Rear lid of a small motor. It protects an angle sensor and takes the heads of the screws that hold the motor together. Datum: the housing's rear face, x outwards.
- Housing: about 41.7 mm square with cut corners, round opening 37 mm at its mouth.
- Four countersunk M3 × 60 screws, heads 5.6 mm, on a 31 mm square. Their tips must reach 60 mm forward of the cap's outer face.
- Inside, screw heads at y ±13 reach to x = −1.8, within 15.5 mm of the axis.
- A notch in the housing's top edge leads cables up and must stay free.
- Indoors, IP40, fingers and tools kept out.
- Yearly number: 3,000.

The cap carries the pull of four tie screws, so I make it in metal: die-cast A380, with its countersinks formed in the die. It needs no cutting, only tumbling and paint.

It is 3 mm thick. The countersinks go 1.45 mm deep and leave about 1.5 mm of metal under each head, over the solid corners of the housing. The heads lie flush, because the 90° cone runs right out to the outer face, where it is 6.3 mm wide. A straight wall round the top 0.35 mm, 5.6 mm wide like the head itself, would have no draft and no room for paint, and a full-size head would jam in it. On the cone, 0.05 mm of paint lifts such a head by only 0.07 mm.

A rim 36.7 mm in diameter and 1.2 mm high enters the 37 mm opening. It places the cap while the screws go in and closes the joint against probes. Its sides lean 10°, so it finds the opening easily. Inside the rim, a hollow 33 mm in diameter goes 0.8 mm into the plate. It leaves 2.2 mm of plate and gives the inner screw heads 2.6 mm of room. The outline follows the housing's end, with 3° of draft and a small chamfer at the outer edge.

The part in build123d (millimetres):

```python
"""Rear cap."""

import functools
import math
from build123d import *

STOCK = 0.4  # the housing's draft starts this far before its finished front face; the cap itself has no machining stock
CAST_RADIUS = 0.6
PLUS_X = (1, 0, 0)
MINUS_X = (-1, 0, 0)
MOTOR_WIDTH = 42.3
SHIELD_CHAMFER = 4
MOTOR_HOLES = [(y, z) for y in (-15.5, 15.5) for z in (-15.5, 15.5)]
REAR_LENGTH = 22.5
CAP_THICK = 3
REAR_DRAFT = 0.8
COIL_ROOM = 36
TIE_HEAD = 5.6
TIE_HEAD_RIM = 0.35  # the head's straight rim; the countersink's cone runs on past it to the face, for draft and paint


def tan(degrees):
    return math.tan(math.radians(degrees))


def outline(points, plane=Plane.XY, radius=0):
    """A polygon, rounded all round by radius, or at each point that has a radius as its third number."""
    with BuildSketch(plane) as sketch:
        with BuildLine():
            Polyline(*(point[:2] for point in points), close=True)
        make_face()
        if radius:
            fillet(sketch.vertices(), radius)
        for u, v, corner in (point for point in points if point[2:]):
            fillet(sketch.vertices().sort_by_distance((u, v, 0))[0], corner)
    return sketch.sketch


def both_sides(half):
    return [*half, *((-y, z) for y, z in reversed(half))]


def chamfered_square(width, corner):
    a, b = width / 2, width / 2 - corner
    return both_sides([(b, -a), (a, -b), (a, b), (b, a)])


def turn(points, mode=Mode.ADD, at=(0, 0, 0), along=PLUS_X):
    """Revolves a half section, given as (distance along the axis, diameter) or (distance, diameter, corner radius)."""
    axis = Plane(at, z_dir=along)
    plane = Plane(at, x_dir=along, z_dir=axis.x_dir)
    revolve(outline([(x, d / 2, *corner) for x, d, *corner in points], plane), Axis(at, along), mode=mode)


def post(at, along, d, length, draft=0, mode=Mode.ADD, tip=0):
    """A boss, pin or cored hole that narrows by its draft and is rounded at its tip."""
    end = (length, d - 2 * length * tan(draft))
    turn([(0, 0), (0, d), (*end, tip) if tip else end, (length, 0)], mode, at, along)


@functools.cache
def make_rear_cap():
    """x = 0 on the rear housing."""
    width = MOTOR_WIDTH - 2 * (REAR_LENGTH + STOCK) * tan(REAR_DRAFT)
    with BuildPart() as cap:
        extrude(outline(chamfered_square(width, SHIELD_CHAMFER - 0.2), Plane.YZ, 1.5), CAP_THICK, dir=PLUS_X, taper=3)
        chamfer(cap.faces().sort_by(Axis.X)[-1].edges(), 0.4)
        post((0, 0, 0), MINUS_X, COIL_ROOM + 0.7, 1.2, 10)  # spigot
        post((-1.2, 0, 0), PLUS_X, COIL_ROOM - 2.8, 2, 6, Mode.SUBTRACT, CAST_RADIUS)
        for y, z in MOTOR_HOLES:
            turn([(0, 0), (0, TIE_HEAD + 2 * TIE_HEAD_RIM), (TIE_HEAD_RIM + (TIE_HEAD - 3.4) / 2, 3.4), (CAP_THICK, 3.25), (CAP_THICK, 0)], Mode.SUBTRACT, (CAP_THICK, y, z), MINUS_X)
    return cap.part


result = make_rear_cap()
```
